Hold a motor's front bearing in its housing, so that the shaft cannot move rearward under 150 N. The bearing's outer ring is 32 mm across, and its flat face reaches in to 26.8 mm, where a seal begins that must not be touched. This face stands 0.3 mm proud of the housing's hub. Three M3 threads in the housing lie on a 41 mm circle, 120° apart. Inside the ring an 18 mm shaft collar turns at up to 4,000 rpm. The winding begins 5.5 mm behind the ring's face, screw heads included in that room, and the housing is 63 mm wide inside. The clamp must stay tight as parts warm and tolerances vary. 3,000 are needed each year.

A rigid ring would either clamp the bearing or seat on the hub, depending on tolerances. Here the plate itself is the spring: the bearing stands 0.3 mm proud, and three screws pull the plate down over it toward the hub. At 1.5 mm thick in spring steel it is estimated to hold over 500 N at the smallest overlap, against 150 N asked; this is still to be tested.

The 27 mm bore covers nearly the whole ring face, down to 26.8 mm, without touching the seal, and clears the 18 mm collar widely. The outside is 50 mm, which leaves 2.8 mm of metal beyond the 3.4 mm screw holes. With M3 pan heads the stack is 3.9 mm high, inside the 5.5 mm available.

A flat ring with three holes needs no press tool at 3,000 a year. It is laser-cut from spring strip, tumbled to take off the burr and blackened.

The part in CadQuery (millimetres):

```python
"""Bearing plate."""

import math
import cadquery as cq

CLEAR = {3: 3.4, 4: 4.5, 5: 5.5}
PLATE_D, PLATE_BORE, PLATE_T, PLATE_PCD = 50, 27, 1.5, 41  # bearing plate


def polar(r, degrees):
    return (r * math.cos(math.radians(degrees)), r * math.sin(math.radians(degrees)))


THIRDS = (90, 210, 330)
PLATE_HOLES = [polar(PLATE_PCD / 2, a) for a in THIRDS]

plate = (
    cq.Workplane("XY")
    .circle(PLATE_D / 2)
    .circle(PLATE_BORE / 2)
    .pushPoints(PLATE_HOLES)
    .circle(CLEAR[3] / 2)
    .extrude(PLATE_T)
)

result = plate
```
